One arm of a climbing robot is an open box with the electronics inside. We need its lid, which also carries the computer. Datum: the box's rim at z = 0, x from the shoulder axis, y from the middle.

- The box is open from x = 19 to 112. Near the rim its inner walls are at y = ±30; the outside is at ±36.5.
- Screws come through the side walls at x = 30.5 and 108, z = -5. At x = 30.5 the walls have slots 7.4 mm wide and 9 mm deep, reaching y = ±34.
- A notch for leads in one wall starts at x = 85.
- A Raspberry Pi 3 B hangs beneath, components down: board from x = 19 to 104 and y = -27 to 29, M2.5 holes at x = 42.5 and 100.5, y = -23.5 and 25.5.
- It must lift off with the computer for service.
- 2 a year.

The lid's outer face stays free of screws: everything fastens from the side or from below. The lid is a 2 mm plate, 92.5 × 60 mm, in ABS.

Four posts, 4 mm high, keep the board's soldered side off the plate. Each holds an M2.5 heat-set insert, and 1 mm of plastic remains over its hole, so nothing shows outside.

Four lugs reach down for the side screws. The pair at x = 30.5 is beside the computer, so it goes out into the wall slots; its inner faces are at y = ±29.4, just past the board's edge at 29. The pair at x = 108 begins 0.5 mm beyond the board's end and can stand at the normal wall line. The lugs centre the lid, with 0.1 mm of play a side. Lips between x = 47 and 85, with 0.2 mm, keep the walls from bowing in and stop at the lead notch.

It prints with the show face on the bed and posts and lugs upward, so the visible side comes out flat and unsupported. The lugs at x = 30.5 jut 3.9 mm past the plate's edge, 2 mm above the bed, and each needs a small support there.

The model, in build123d:

```python
"""Cover."""

from build123d import *

PUSH = 0.2
GAP = 0.5  # between pieces that pass each other
LEAD_IN = 0.5
INSERT_ROOM = 1  # below a heat-set insert
MX_DEPTH = 41
LINK_IN = 32
LINK_OUT = LINK_IN + MX_DEPTH
LINK_START = 19
BOX_INNER = 30
BOX_ROOM_END = 112
BOX_RAIL_END = 47
POWER_NOTCH_X = (85, 104)
COVER_THICK, COVER_BOSS, COVER_BOSS_D, COVER_SCREW_Z = 2, 4, 7.5, 68
COVER_LUGS = {30.5: BOX_INNER + 4, 108: BOX_INNER}  # place and outer face; beside the computer the lugs lie in the walls
COVER_LUG, COVER_LUG_THICK, COVER_LUG_FOOT = 7, 4.5, 64
PI_X = 104
PI_Y = 1
PI_HOLES = [(x, y) for x in (3.5, 61.5) for y in (-24.5, 24.5)]
UP, DOWN = (0, 0, 1), (0, 0, -1)
ON_BASE = (Align.CENTER, Align.CENTER, Align.MIN)
CUT = Mode.SUBTRACT


def both(half):
    return (-half, half)


def at_height(spots, z):
    return [(x, y, z) for x, y in spots]


def block(xs, ys, zs, mode=Mode.ADD):
    with Locations(tuple(sum(span) / 2 for span in (xs, ys, zs))):
        Box(*(abs(span[1] - span[0]) for span in (xs, ys, zs)), mode=mode)


def patch(us, vs, radius=0, mode=Mode.ADD):
    with Locations((sum(us) / 2, sum(vs) / 2)):
        size = (abs(us[1] - us[0]), abs(vs[1] - vs[0]))
        RectangleRounded(*size, radius, mode=mode) if radius else Rectangle(*size, mode=mode)


def bosses(spots, way, d, length, mode=Mode.ADD):
    with Locations(*[Plane(spot, z_dir=way) for spot in spots]):
        Cylinder(d / 2, length, align=ON_BASE, mode=mode)


def holes(spots, way, d, depth):
    bosses(spots, way, d, depth, CUT)


def insert_holes(spots, way, size, length, room=INSERT_ROOM):
    holes(spots, way, size + 1, length + room)


COVER_LUG_FACES = {x: face - PUSH / 2 for x, face in COVER_LUGS.items()}

with BuildPart() as cover:
    with BuildSketch():
        patch((LINK_START, BOX_ROOM_END - GAP), both(BOX_INNER))
    extrude(amount=COVER_THICK)
    foot = COVER_LUG_FOOT - LINK_OUT
    for x, face in COVER_LUG_FACES.items():
        back = face - COVER_LUG_THICK
        with BuildSketch(Plane.YZ.offset(x)) as lugs:
            Polygon((back - 2, 0), (back, -2), (back, foot), (face - LEAD_IN, foot), (face, foot + LEAD_IN), (face, 0), align=None)
            mirror(about=Plane.YZ)
        extrude(lugs.sketch, COVER_LUG / 2, both=True)
        for side in (-1, 1):
            insert_holes([(x, side * face, COVER_SCREW_Z - LINK_OUT)], (0, -side, 0), 2.5, 4)
    for side in (-1, 1):  # lips that keep the walls from bowing in
        block((BOX_RAIL_END, POWER_NOTCH_X[0]), (side * (BOX_INNER - PUSH), side * (BOX_INNER - 2)), (-2, 0))
    posts = [(PI_X - x, PI_Y + y) for x, y in PI_HOLES]
    bosses(at_height(posts, 0), DOWN, COVER_BOSS_D, COVER_BOSS)
    insert_holes(at_height(posts, -COVER_BOSS), UP, 2.5, 4)

result = cover.part
```
